The tilting wrist of a robot hangs between a reducer on one side and a ball bearing on the other. The reducer fixes it sideways. The bearing sits on a hollow journal and must stay free to slide by 0.3 mm in its housing, but must never walk out. Design the piece that stops it.

Datum is the floor of a round pocket in the aluminium housing, 104 mm across. The bearing's bore, 78 mm, opens in that floor, and the outer ring can come flush with it. The bearing is 60 x 78 x 10 mm. Its inner ring turns and reaches out to about 69 mm. Cables pass through the journal, which has a 52 mm bore. Four M4 threads stand in the floor on a 90 mm circle. Sideways force is only the bearing's own friction. The space is sealed and dry. 400 a year.

The force is slight, so a flat ring is enough. It is laser-cut from 2 mm DC01 sheet, tumbled and zinc-plated.

The two diameters follow from what it may touch. The hole is 72 mm: it overlaps the 78 mm outer ring by 3 mm all round, and leaves 1.5 mm to the turning inner ring. It also keeps well clear of the cables. The outside is 102 mm, which drops into the 104 mm pocket with 1 mm to spare.

The ring lies on the pocket's floor and not on the bearing. Tightening its screws therefore can't clamp the outer ring, and the bearing keeps its 0.3 mm of travel. Four 4.5 mm holes on the 90 mm circle leave 3.75 mm of metal to the outer edge.

The part in build123d (millimetres):

```python
"""Bearing retainer."""

import math
from dataclasses import dataclass, replace
from build123d import *

X = Vector(1, 0, 0)
Z = Vector(0, 0, 1)
PITCH = {3: 0.5, 4: 0.7, 5: 0.8, 6: 1, 8: 1.25, 10: 1.5, 12: 1.75}
CLEARANCE = {3: 3.4, 4: 4.5, 5: 5.5, 6: 6.6, 8: 9, 10: 11, 12: 13.5}
COUNTERBORE = {3: 6.5, 4: 8, 5: 10, 6: 11, 8: 14, 10: 18, 12: 20}
DRILL_POINT = 0.3  # length of a 118 degree point, in diameters


def facing(origin, normal, x_dir):
    return Plane(origin=origin, x_dir=x_dir, z_dir=normal)


def up(z):
    return facing((0, 0, z), Z, X)


def polar(radius, angle):
    return radius * math.cos(math.radians(angle)), radius * math.sin(math.radians(angle))


def circle_of(pcd, count, first=0, without=()):
    return tuple(polar(pcd / 2, first + 360 * k / count) for k in range(count) if k not in without)


def spun(profile, plane=Plane.XY):
    """A solid of revolution about the plane's normal, from points (diameter, z)."""
    return plane.location * Solid.revolve(Face(Wire.make_polygon([(d / 2, 0, z) for d, z in profile])), 360, Axis.Z)


def cut(*tools):
    """Takes solids, or lists of them, away from the part that is being built."""
    add([s for t in tools for s in (t if isinstance(t, list) else [t])], mode=Mode.SUBTRACT)


@dataclass(frozen=True)
class Bolts:
    """A screwed joint. The threads begin at the face, whose normal points to the heads; grip is what they clamp."""
    face: Plane
    spots: tuple
    size: int
    length: float
    grip: float
    sink: float = 0  # height of the counterbore
    through: float = 0  # thickness of a piece that is tapped right through
    deep: float = 0  # a stated thread depth
    standard: str = "ISO4762"
    fine: float = 0  # a pitch other than the coarse one
    washer: tuple = (0, 0, 0)  # bore, outside, thickness; it lies in the counterbore
    passage: float = 0  # a stated depth of the tap drill

    def on(self, plane):
        return replace(self, face=Plane(plane.location * self.face.location))

    @property
    def pitch(self):
        return self.fine or PITCH[self.size]

    @property
    def thread(self):
        return self.through or self.deep or math.ceil(self.length - self.head_at + 2 * self.pitch)

    @property
    def drilled(self):
        return self.through or self.passage or math.ceil(self.thread + 2.5 * self.pitch)

    @property
    def head_at(self):
        return self.grip + self.washer[2]

    @property
    def counterbore(self):
        return max(COUNTERBORE[self.size], self.washer[1] + 1)

    def places(self, height=0):
        return [self.face.location * Pos(x, y, height) for x, y in self.spots]

    def tapped(self):
        core = round(self.size - self.pitch, 1)
        end = [(0, self.thread)] if self.through else [(core, self.thread), (core, self.drilled), (0, self.drilled + DRILL_POINT * core)]
        hole = spun([(0, 0), (self.size, 0), (self.size, -self.thread), *((d, -z) for d, z in end)])
        return [place * hole for place in self.places()]

    def cleared(self):
        d, wide = CLEARANCE[self.size], self.counterbore
        head = [(wide, self.grip), (wide, self.grip + self.sink)] if self.sink else []
        hole = spun([(0, 0), (d, 0), (d, self.grip), *head, (0, self.grip + self.sink)])
        return [place * hole for place in self.places()]

    def threads(self):
        return [{"male": False, "d": self.size, "pitch": self.pitch, "from": a.position, "to": b.position}
                for a, b in zip(self.places(), self.places(-self.thread))]


def make_ring(bore, outside, width):
    """A bearing, seal, spacer or washer, standing on z = 0."""
    with BuildPart() as ring:
        with BuildSketch():
            Circle(outside / 2)
            Circle(bore / 2, mode=Mode.SUBTRACT)
        extrude(amount=width)
    return ring.part


RETAINER_BOLTS = Bolts(up(0), circle_of(90, 4, 45), 4, 10, 2, through=14, standard="ISO7380")

with BuildPart() as retainer:
    add(make_ring(72, 102, RETAINER_BOLTS.grip))
    cut(RETAINER_BOLTS.cleared())

result = retainer.part
```
